Two rods push up the inner mast of a warehouse stacker; 400 are needed a year. Each works in a cylinder of 47 mm bore with 1,250 mm stroke. Its lower end sits on a piston with an M20 spigot, 30 mm long. Its upper end, 1,298 mm higher, carries a flat 15 mm foot plate that is countersunk for an M12 screw from above. The greatest thrust is 21.7 kN. At full stroke the column from the cylinder's foot to the plate is 2,743 mm long, and its ends should be taken as free to tilt. Seals and guide in the cylinder's head will be chosen to suit the rod. They are slid on over the upper end, and the rod then runs through them in warehouse dust.

Buckling decides the diameter. If the whole 2,743 mm were bare rod, a 40 mm bar would hold π² x 210,000 x 125,700 / 2,743² = 34.6 kN, against a thrust of 21.7. A 35 mm rod would hold only 20 kN. The 40 mm rod still leaves 3.5 mm all round in the bore.

Ground, hardened shaft comes straight and round, so the rod is sawn from it to 1,298 mm. It is then chromed against rust and scratches, which would wear the seals.

The upper end narrows to 37.5 mm at 15°, over 4.7 mm, so that the seals slide on without being cut.

The lower end is tapped M20, 34 mm deep, and takes the whole spigot. The upper is tapped M12, 24 mm deep. That is enough there, because the rod pushes against the plate and the screw only keeps it in place.

The model, in OpenSCAD:

```openscad
// Piston rod, upright as in the lowered mast. z is the height above the floor; the rod's lower end is at 275.

$fn = 96;

STROKE = 1250;  // the forks rise twice as far
LEG_TOP = 80;
ROD_D = 40;
ROD_TOP = 1573;
LEAD_ANGLE = 15;
ROD_TIP = 37.5;
BASE_H = 60;
BASE_SPIGOT = 8;
GLAND_Z = 1515;
PISTON_Z = LEG_TOP + BASE_H + BASE_SPIGOT;
PISTON_H = GLAND_Z - STROKE - PISTON_Z;
PISTON_NECK = 10;
ROD_LOW = PISTON_Z + PISTON_H + PISTON_NECK;
PITCH = [[12, 1.75], [20, 2.5]];

function lead_in(small, large) = (large - small) / 2 / tan(LEAD_ANGLE);

// Revolves corners (diameter, z) about z.
module spun(points) {
    rotate_extrude() polygon([for (p = points) [p[0] / 2, p[1]]]);
}

// Blind threads, with the tap drill three pitches deeper.
module tapped(m, depth) {
    pitch = lookup(m, PITCH);
    core = round((m - pitch + 0.001) * 10) / 10;
    end = depth + 3 * pitch;
    spun([[0, 0.6], [m, 0.6], [m, -depth], [core, -depth], [core, -end], [0, -end - 0.3 * core]]);
}

module piston_rod() {
    difference() {
        spun([
            [0, ROD_LOW],
            [ROD_D, ROD_LOW],
            [ROD_D, ROD_TOP - lead_in(ROD_TIP, ROD_D)],
            [ROD_TIP, ROD_TOP],
            [0, ROD_TOP]
        ]);
        translate([0, 0, ROD_TOP]) tapped(12, 24);
        translate([0, 0, ROD_LOW]) rotate([180, 0, 0]) tapped(20, 34);
    }
}

piston_rod();
```
